This part keeps coolant out of a small wiring room in a machine-mounted swivel head. The room's mouth is 22 × 49 mm with 4.5 mm corner radii. A flat aluminium wall, at least 3.5 mm wide, runs all round it. A 2.5 mm aluminium sheet cover, held by two M3 screws outside the wall, closes the room and comes to rest 2 mm above the wall. It goes on straight and is taken off for service, with the head perhaps hanging overhead. The seal must stay in place then, and must not ask so much force that the sheet bows. Expect splashed coolant and 5 to 60 °C, with no pressure difference to speak of. 400 a year.

Two small screws and a thin sheet can't squeeze solid rubber evenly, so I use closed-cell chloroprene (CR) foam, which stands splashed coolant. A 3 mm sheet in the 2 mm gap is squeezed by a third, which leaves some reserve for a cover that isn't quite flat.

The shape is a plain frame that follows the room's mouth, 3 mm wide. That leaves at least 0.5 mm of the wall bare outside it, so the foam isn't pinched over the edge. The outside measures 28 × 55 mm with 7.5 mm corner radii, which keeps the width constant round the corners.

It is cut from self-adhesive sheet on a knife plotter. A laser won't do, as chloroprene gives off toxic, corrosive hydrogen chloride when it burns. No tool is needed for 400 a year, and the adhesive holds the frame to the wall while the cover is off.

The model, in CadQuery:

```python
"""Cover gasket, with its adhesive face on z = 0.

Its x and y are the x and z of the head's base, so the frame's middle lies at (-27.5, -47).
"""

import cadquery as cq

TERMINAL_AT, TERMINAL_SIZE, TERMINAL_R = (-27.5, -47), (22, 49), 4.5  # the wiring room's mouth: middle, size, corner radius
FOAM_W = 3
FOAM_T = 3


def terminal_block(margin=0):
    """The terminal room, or with a margin the outline of its gasket, as thick as the foam."""
    return (
        cq.Workplane("XY")
        .center(*TERMINAL_AT)
        .rect(TERMINAL_SIZE[0] + 2 * margin, TERMINAL_SIZE[1] + 2 * margin)
        .extrude(FOAM_T)
        .edges("|Z")
        .fillet(TERMINAL_R + margin)
    )


result = terminal_block(FOAM_W).cut(terminal_block())
```
